On each side of a crop sprayer a rail carries the tank and holds the landing legs. Design the half of that rail with its leg joint.

Work in the gear's plane, which leans outward 19° from plumb: x along the rail from its middle, y up. The other half ends at x = -0.5. Rail and leg axes would meet at x = 178, and the leg runs down from there, splayed 11° outward. The leg is an 18 mm tube whose end lies 45 mm down from that corner, with a 4.2 mm cross hole at 72 mm, square to the plane.

Two 8.04 mm bushes press through the rail: a plumb one at x = 60 for the tank, and a level one at x = 113.8 where the frame holds the rail.

The leg yields at 580 N upward, 148 mm outside the rail, at x = 206. This piece must not yield first. 300 a year, outdoors.

One bent tube can be both rail and socket, with no weld to soften the metal. I take 6061 tube of 22 x 1.8 mm. Its 18.4 mm bore lets the leg slide in. It must be bent as T4, over a mandrel, and then aged to T6: the bend stretches its outer side by 11/45 = 24%, and T6 breaks at about 12%. Left unaged, it would yield near 145 MPa. T4 itself breaks at some 22 to 25%, so the bend is near its limit: bend trial tubes first and look for cracks on the outer side.

At the frame's hold the foot's load bends it with 580 N x 92 mm = 53 N m and twists it with 86 N m. That is about 170 MPa combined in the plain tube, against a yield near 276 MPa after ageing. But the bush's hole lies right there. Where the twist runs on past it, the 80 MPa of shear rises about fourfold at the hole's edge, to some 320 MPa, so the edge can yield locally before the leg does. If the bush takes all the twist, it presses on its hole's edges with some 300 MPa, so that spot needs a test.

The tube runs from x = 0.5, which leaves a 1 mm gap in the middle, and turns 79° on a 45 mm radius. The bend ends 37 mm down from the corner, so the leg's end at 45 mm lies in straight tube. The socket goes on to 95 mm, which gives 50 mm of overlap, with the cross hole near its middle.

The bush holes are 8 mm for a press fit. They follow plumb and level, not the tube's own leaning plane.

The part in FreeCAD (millimetres):

```python
"""Right leg socket."""

import math

import FreeCAD as App
import Part
from FreeCAD import Vector

CLOSE = {4: 4.2, 5: 5.2}  # for bolts in shear


def sin(degrees):
    return math.sin(math.radians(degrees))


def cos(degrees):
    return math.cos(math.radians(degrees))


def polar(radius, degrees):
    return radius * cos(degrees), radius * sin(degrees)


def corners(x, y):
    return [(x, y), (-x, y), (-x, -y), (x, -y)]


FOLD_R = 210
BLOCK_BOLTS = [(x, y) for x in (-34, -19) for y in (-15, 15)]
RAIL_Y = 100
GEAR_LEAN = 19
RAIL_HALF, LEG_SPLAY = 178, 11  # to the corner where rail and leg would meet
SOCKET_D, SOCKET_WALL, SOCKET_BEND_R, SOCKET_LEG, SOCKET_GAP = 22, 1.8, 45, 95, 1
RAIL_PLUG_D = 8
LEG_SCREW = 72  # down the leg
SOCKET_SETBACK = SOCKET_BEND_R * math.tan(math.radians(45 - LEG_SPLAY / 2))
SOCKET_MOVES = [RAIL_HALF - SOCKET_SETBACK - SOCKET_GAP / 2, (90 - LEG_SPLAY, SOCKET_BEND_R), SOCKET_LEG - SOCKET_SETBACK]
BRACKET_X = (FOLD_R + BLOCK_BOLTS[1][0] - BLOCK_BOLTS[1][1]) * cos(45)
TANK_SCREWS = corners(60, RAIL_Y)


def on_leg(distance, side=1):
    """A point on a leg's centre line, in the gear's plane."""
    return side * (RAIL_HALF + distance * sin(LEG_SPLAY)), -distance * cos(LEG_SPLAY)


def bent_rod(radius, start, heading, moves):
    point = Vector(*start, 0)
    face = Part.Face(Part.Wire(Part.makeCircle(radius, point, Vector(*polar(1, heading), 0))))
    pieces = []
    for move in moves:
        if isinstance(move, tuple):
            angle, bend_r = move
            centre = point + Vector(*polar(bend_r, heading - 90), 0)
            pieces.append(face.revolve(centre, Vector(0, 0, -1), angle))
            face = face.rotated(centre, Vector(0, 0, -1), angle)
            heading -= angle
            point = centre + Vector(*polar(bend_r, heading + 90), 0)
        else:
            step = Vector(*polar(move, heading), 0)
            pieces.append(face.extrude(step))
            face = face.translated(step)
            point = point + step
    return pieces[0].multiFuse(pieces[1:]).removeSplitter()


PLUMB, LEVEL = (0, cos(GEAR_LEAN), -sin(GEAR_LEAN)), (0, -sin(GEAR_LEAN), -cos(GEAR_LEAN))  # upward and outward, as the gear's plane sees them


def socket_holes(side):
    """Place, direction and size of the holes for the two bushes and the leg's cross screw."""
    return [((side * TANK_SCREWS[0][0], 0, 0), PLUMB, RAIL_PLUG_D), ((side * BRACKET_X, 0, 0), LEVEL, RAIL_PLUG_D), ((*on_leg(LEG_SCREW, side), 0), (0, 0, 1), CLOSE[4])]


start = (SOCKET_GAP / 2, 0)
socket = bent_rod(SOCKET_D / 2, start, 0, SOCKET_MOVES)
socket = socket.cut(bent_rod(SOCKET_D / 2 - SOCKET_WALL, start, 0, SOCKET_MOVES))
for place, way, d in socket_holes(1):
    base = Vector(*place) - Vector(*way) * SOCKET_D
    socket = socket.cut(Part.makeCylinder(d / 2, 2 * SOCKET_D, base, Vector(*way)))

result = socket.removeSplitter()
Part.show(result)
```
